A radio-controlled target base rides on hub-motor wheels whose axles stand still. This part holds the outboard end of one axle and joins it to the base's end wall.

Heights are from the axle's centre.
- Axle end: 12 mm, with two upright flats 10 mm apart. It must go in from below with the wheel complete.
- It is clamped between washers of 22 and 19.5 mm diameter.
- End wall: 2 mm steel, leaning across this part. Its notch is 60.2 mm wide up to 35.1 mm, then 40.2 mm wide up to 51 mm. Above that there is room behind the wall.
- Nothing may hang lower than 50 mm below the axle.
- Loads: 0.8 kN upward in a knock; 0.2 kN along the axle in turns.
- Outdoor use; 200 a year.

The wheel has to enter from below, so the slot opens downward. The ground then pushes the axle into the closed end, and the nut's clamping keeps it there when the base is lifted. The slot is 10.2 mm wide for the 10 mm flats, with 2 mm lead-ins at its mouth.

The body is 60 mm wide. Its shoulders, 35 mm above the axle, stand against the steps of the wall's notch and pass the upward load into the sheet. A 40 mm tongue runs on to 60 mm, behind the wall, for a longer weld.

Thickness follows from the side load: 0.2 kN × 35 mm = 7 N m on the tongue. At 5 mm that is 7000/167 = 42 MPa; at the wall's own 2 mm it would be 262 MPa. The outline is flat, so it is laser-cut from S355 plate with no further shaping.

The part in FreeCAD (millimetres):

```python
"""Axle plate. Takes the axle's outboard end, M12 with 10 mm flats, and sets the wheel's place. Slot and clamped faces are left bare of powder."""

import FreeCAD as App
import Part
from FreeCAD import Vector

PLATE = 5
AXLE_D = 12
AXLE_FLATS = 10
AXLE_PLATE_W, AXLE_PLATE_UP, AXLE_PLATE_DOWN, AXLE_PLAY = 60, 60, 21, 0.2
TONGUE_W, TONGUE_FROM = 40, 35


def mirrored(half):
    """Both halves of an outline that is symmetric about u = 0."""
    return half + [(-u, *rest) for u, *rest in reversed(half)]


def outline(points, thickness):
    """A plate with corners (u, v); a third value is that corner's radius."""
    corners = [Vector(p[0], p[1], 0) for p in points]
    shape = Part.Face(Part.makePolygon(corners + corners[:1])).extrude(Vector(0, 0, thickness))
    for u, v, *radius in points:
        if radius:
            middle = Vector(u, v, thickness / 2)
            edges = [e for e in shape.Edges if e.CenterOfMass.distanceToPoint(middle) < 0.001]
            shape = shape.makeFillet(radius[0], edges)
    return shape


def double_d(d, flats, height):
    cylinder = Part.makeCylinder(d / 2, height)
    return cylinder.common(Part.makeBox(flats, 2 * d, height, Vector(-flats / 2, -d, 0)))


w, slot = AXLE_PLATE_W / 2, (AXLE_FLATS + AXLE_PLAY) / 2
edge = [(slot, 0), (slot, 2 - AXLE_PLATE_DOWN), (slot + 2, -AXLE_PLATE_DOWN), (w, -AXLE_PLATE_DOWN, 12), (w, TONGUE_FROM), (TONGUE_W / 2, TONGUE_FROM), (TONGUE_W / 2, AXLE_PLATE_UP, 3)]
plate = outline(mirrored(edge), PLATE)
plate = plate.cut(double_d(AXLE_D + AXLE_PLAY, 2 * slot, PLATE)).removeSplitter()

result = plate
Part.show(result)
```
